One side of a robot's wrist needs a lid over the gear unit of its bending joint, to keep out sanding dust and cold CO2 snow. Measured from the wrist's flat side face, which is 156 mm across and round about the joint, the unit's flange is 138 mm across and 10 high, its screw heads on a 125 mm circle rise to 16, and its back, at 14, offers three M4 threads, 10 deep, evenly spaced on a 98 mm circle. The lid carries no load but knocks, should stay within 30 mm of the face because the wrist works close to a mould, must come off for service, and is needed 40 times a year.

Forty lids a year don't pay for an injection mould, and a sheet-metal lid would need its posts added. Printing in PA12 gives shell and posts in one piece, and the nylon takes knocks.

The lid is a shallow dome, 154 across and 23 high, with 3 mm walls. It sits just inside the edge of the face. Inside, its roof lies at 20, which clears the screw heads by 4. The shoulder is rounded so that it doesn't catch on the mould.

The threads lie 14 above the face, so three 13 mm posts hang from the roof and end at exactly that height while the rim meets the face. A print isn't true enough to touch at the posts and all round the rim, so the rim goes on with a bead of liquid gasket, which keeps dust and snow out. The bead is cut when the lid comes off, and laid anew. Each post has a 4.5 hole and an 8 mm counterbore, 5 deep, which sinks an M4 head by 1. That leaves 4 of plastic under the head, and an M4 x 10 screw reaches 6 into the metal.

The part in CadQuery (millimetres):

```python
"""Far cover. z runs outward along the joint's axis from the wrist's centre; the wrist's side face lies at z = 84."""

import cadquery as cq

CLEAR = {3: 3.4, 4: 4.5, 5: 5.5, 6: 6.6, 8: 9, 10: 11, 12: 13.5, 16: 17.5, 20: 22}

WAVE_5 = {"depth": 4, "out": 42}
HEAD_WALL = (38, 52)
FAR_CHEEK = (58, 84)
CHEEK_R = 78
FAR_COVER_BOLTS = {"m": 4, "pcd": 98, "n": 3, "start": 0}
COVER_OUT, COVER_WALL = 107, 3


def circle(bolts, z=0):
    """Places on a bolt circle."""
    return cq.Workplane("XY", origin=(0, 0, z)).polarArray(bolts["pcd"] / 2, bolts["start"], 360, bolts["n"])


def dome(r, z0, z1):
    """A cover's body: upright walls, and a rounded shoulder."""
    return (
        cq.Workplane("XZ")
        .polyline([(0, z0), (r, z0), (r - 1, z1 - 5), (r - 2.5, z1 - 1.5), (r - 6, z1), (0, z1)])
        .close()
        .revolve(360, (0, 0), (0, 1))
    )


back = HEAD_WALL[1] + WAVE_5["out"] + WAVE_5["depth"]
cover = (
    dome(CHEEK_R - 1, FAR_CHEEK[1], COVER_OUT)
    .cut(dome(CHEEK_R - 1 - COVER_WALL, FAR_CHEEK[1], COVER_OUT - COVER_WALL))
    .union(circle(FAR_COVER_BOLTS, back).circle(13 / 2).extrude(COVER_OUT - 1 - back))
    .cut(circle(FAR_COVER_BOLTS, COVER_OUT).circle(CLEAR[FAR_COVER_BOLTS["m"]] / 2).extrude(-12))
    .cut(circle(FAR_COVER_BOLTS, COVER_OUT).circle(8 / 2).extrude(-5))
)

result = cover
```
